- Keeps the front and rear cover of a robot's waist flush along their left seam. The rear cover is taken off for service; the front one stays.
- Datum: the seam plane between the covers, and the floor.
- Both covers are 3 mm ABS, doubly curved. Their edges stand 0.4 mm in front of and behind the seam plane.
- The rear cover comes off to the rear, rising at 11°.
- Below, a ring stands inside the covers up to 440 mm high. Above, the front cover ends at 755 mm and the rear cover at 735 mm. From there the robot's back cover goes on along the same curve.
- Inside, the frame's shelves leave about 28 mm to the covers at the seam's narrowest place.
- Outside, a trim strip 7 mm wide, and wider at its foot, is bonded to the front cover and reaches over the seam.
- Load: a hand that presses the seam inward with 30 N, spread over some 30 mm.
- Unseen when closed. 100 a year.

The piece has to follow a doubly curved wall closely, 100 times a year. Printing it from PA12 powder takes that curve straight from the cover and needs no tool.

It is a strip 22 mm wide and 2.5 mm thick. About 13.6 mm of the width is bonded inside the front cover, and 8.4 mm stands out past that cover's edge. The rear cover slides over this lip from behind and can't sink below its neighbour. The trim outside keeps it from standing proud. Both covers keep plain trimmed edges.

The strip runs from 450 to 745 mm high. That leaves about 10 mm to the ring below and to the front cover's end above, and lines nearly the whole seam. The top 10 mm reaches past the rear cover's end and supports the back cover's edge in the same way.

With 30 N at the lip's edge the strip bends with 30 × 8.4 = 252 N mm. Over 30 mm of length that is 8 N/mm², low for this nylon. The corners are rounded to 6 mm, so the cover doesn't catch on them.

The part in CadQuery (millimetres):

```python
"""Left waist tongue."""

import math
import cadquery as cq

BOND = 0.15  # glue line
TORSO_WALL = 3
PARTING_DRAFT = 2  # the half shells lean in from their parting
TORSO_ROWS = (  # z, half width, front, rear, fullness in front and behind, swell of the arm, its half depth
    (370, 172, 137, 150, 2.3, 2.3, 0, 40),
    (405, 167, 135, 146, 2.3, 2.3, 0, 40),
    (435, 162, 134, 141, 2.3, 2.3, 0, 40),
    (470, 152, 133, 134, 2.3, 2.3, 0, 40),
    (520, 148, 135, 129, 2.3, 2.3, 0, 40),
    (595, 156, 141, 130, 2.35, 2.25, 0, 40),
    (678, 166, 148, 135, 2.45, 2.2, 0, 40),
    (750, 175, 153, 139, 2.55, 2.2, 0, 40),
    (795, 182, 155, 143, 2.65, 2.2, 10, 42),
    (855, 187, 155, 146, 2.65, 2.25, 23, 52),
    (910, 188, 153, 148, 2.6, 2.3, 29, 60),
    (980, 190, 149, 149, 2.5, 2.35, 33, 66),
    (1045, 190, 143, 147, 2.5, 2.4, 31, 68),
    (1100, 188, 136, 143, 2.45, 2.45, 25, 66),
    (1148, 181, 128, 138, 2.3, 2.5, 19, 60),
    (1181, 168, 120, 133, 2.1, 2.6, 16, 54),
    (1204, 148, 103, 128, 2.0, 2.8, 5, 42),
    (1223, 121, 79, 123, 2.0, 3.0, 0, 42),
    (1243, 92, 53, 110, 2.0, 3.0, 0, 42),
    (1262, 64, 29, 95, 2.0, 3.0, 0, 42),
)
WAIST_SPAN = (376, 786)
LINING = 2.5
TONGUE_Y = (-14, 8)
WAIST_TONGUE = (450, 745)
FAR = 400


def tan(degrees):
    return math.tan(math.radians(degrees))


def faired(rows, blend):
    """The sizes at any height: straight from row to row, with each corner blended over a share of the step."""
    rates = [[(v - u) / (b[0] - a[0]) for u, v in zip(a[1:], b[1:])] for a, b in zip(rows, rows[1:])]

    def sizes(z):
        values = [v + rate * (z - rows[0][0]) for v, rate in zip(rows[0][1:], rates[0])]
        for below, row, above, before, after in zip(rows, rows[1:], rows[2:], rates, rates[1:]):
            over = blend * (above[0] - below[0]) / 2
            t = (z - row[0]) / over
            past = over * (t * (1 + math.erf(t / math.sqrt(2))) / 2 + math.exp(-t * t / 2) / math.sqrt(2 * math.pi))
            values = [v + (q - p) * past for v, p, q in zip(values, before, after)]
        return values

    return sizes


torso_sizes = faired(TORSO_ROWS, 0.55)


def oval(turn, across, deep, fullness):
    """A point of an oval: fullness 2 is an ellipse, 6 nearly square."""
    c, s = math.cos(turn), math.sin(turn)
    r = (abs(c) ** fullness + abs(s) ** fullness) ** (-1 / fullness)
    return across * r * c, deep * r * s


def drafted(depth, size):
    """The share of its size that a half shell keeps at this depth from its parting."""
    return 1 - tan(PARTING_DRAFT) * (math.hypot(depth, 2) - 2) * math.exp(-abs(depth) / 60) / size


def torso_point(turn, z):
    half, front, rear, full_front, full_rear, swell, arm = torso_sizes(z)
    x, y = oval(turn, half, rear, full_rear) if math.sin(turn) > 0 else oval(turn, half, front, full_front)
    return (x + swell * math.exp(-((y / arm) ** 4)) * x / half) * drafted(y, half), y, z


def inset(point, turn, level, wall):
    """The point that lies one wall inside the surface, at the same level."""
    at = level
    for _ in range(5 if wall else 1):
        a, b, c, d = (cq.Vector(point(turn + i, at + j)) for i, j in ((0.01, 0), (-0.01, 0), (0, 0.2), (0, -0.2)))
        normal = (a - b).cross(c - d).normalized()
        spot, at = cq.Vector(point(turn, at)) - normal * wall, level + wall * normal.z
    return cq.Vector(spot.x, spot.y, level)


def lofted(point, levels, count, wall, start):
    rings = [[inset(point, start + 2 * math.pi * k / count, level, wall) for k in range(count)] for level in levels]
    wires = [
        cq.Wire.assembleEdges([cq.Edge.makeSpline(ring, periodic=True, parameters=list(range(count + 1)))])
        for ring in rings
    ]
    return cq.Solid.makeLoft(wires)


def spaced(point, turn, first, last, count):
    """Levels at even steps along the surface, and closer toward both ends."""
    fine = [first + (last - first) * k / 400 for k in range(401)]
    run = [0]
    for a, b in zip(fine, fine[1:]):
        run.append(run[-1] + math.dist(point(turn, a), point(turn, b)))
    shares = [k / count - math.sin(2 * math.pi * k / count) / 10 for k in range(1, count)]
    return [first, *(fine[sum(r <= share * run[-1] for r in run)] for share in shares), last]


def waist_body(wall=0):
    levels = spaced(torso_point, 0, WAIST_SPAN[0] - wall, WAIST_SPAN[1] + wall, 15)
    return lofted(torso_point, levels, 60, wall, math.pi / 2)


def seam_tongue(body, span):
    """Bonded inside a front shell's edge; the rear shell slides over it and lies flush"""
    return (
        cq.Workplane("YZ")
        .center(sum(TONGUE_Y) / 2, sum(span) / 2)
        .rect(TONGUE_Y[1] - TONGUE_Y[0], span[1] - span[0])
        .extrude(FAR)
        .edges("|X")
        .fillet(6)
        .intersect(cq.Workplane(obj=body(TORSO_WALL + BOND)))
        .cut(cq.Workplane(obj=body(TORSO_WALL + BOND + LINING)))
    )


result = seam_tongue(waist_body, WAIST_TONGUE)
```
